- One of two short pins on which a mower's front lift frame swings through 15°.
- Datum: outer face of the chassis side wall, on the pivot's axis. The wall is 3 mm steel, can be drilled, and is open to tools on both sides.
- Inside the wall a plastic bush, 16 mm bore and 17 mm long, sits in the lift's cross tube, which is 28 mm in outside diameter. It runs from 3.7 to 20.7 mm inward of the datum.
- The cross tube nearly fills the space between the two side walls, so it has to be in place before the pins.
- Outside, a cover hangs about 20 mm from the wall.
- Load: 2 kN radial when the deck hits a bump; slow swinging otherwise.
- Wet grass, no greasing.
- Two per machine, 400 a year.

Because the lift frame goes in first, the pin has to enter from outside and be held there. I turn a stub pin with a flange in one piece from C45.

The pin is 15.9 mm in diameter, which leaves running play in the 16 mm bush after zinc plating. It reaches 21.7 mm inward, so the whole bush is carried.

The load acts in the middle of the bush, 12.2 mm from the flange: 2,000 × 12.2 = 24.4 N·m, or 62 MPa at the root.

A 3 mm wall alone would be a poor support for that moment, so the flange spreads it. It is 58 mm across and 5 mm thick, with three M6 screws on a 44 mm circle. Their heads stay inside the flange's edge, and flange and heads together stand out only 8.3 mm, well clear of the cover. The flange's seat is turned in the same set-up as the pin, which keeps the two square; only the flange's outer face is left for a second set-up. The inner end has a 1 mm chamfer to find the bush.

CAD program (CadQuery, mm):

```python
"""Pivot pin. z runs outward along the pivot's axis from the middle of the machine; the wall's outer face, the datum, lies at z = 200."""

import cadquery as cq

CLEAR = {3: 3.4, 4: 4.5, 5: 5.5, 6: 6.6, 8: 9, 10: 11, 12: 13.5}
TUB_T = 3
TUB_HALF = 200
TUB_IN = TUB_HALF - TUB_T
LIFT_PIN = 16
LIFT_BUSH_L = 17
PIVOT_FLANGE, PIVOT_T, PIVOT_PCD = 58, 5, 44

LIFT_TUBE_HALF = TUB_IN - 1.7  # leaves 0.7 of play beside each bush's flange

flange = (
    cq.Workplane("XY", origin=(0, 0, TUB_HALF))
    .circle(PIVOT_FLANGE / 2)
    .extrude(PIVOT_T)
    .edges("%CIRCLE")
    .chamfer(0.5)
)

shank = (
    cq.Workplane("XY", origin=(0, 0, TUB_HALF))
    .circle(LIFT_PIN / 2 - 0.05)
    .extrude(LIFT_TUBE_HALF - LIFT_BUSH_L - TUB_HALF)
    .faces("<Z")
    .edges()
    .chamfer(1)
)

pin = (
    flange.union(shank)
    .faces(">Z")
    .workplane(origin=(0, 0, TUB_HALF + PIVOT_T))
    .polarArray(PIVOT_PCD / 2, 0, 360, 3)
    .hole(CLEAR[6])
)

result = pin
```
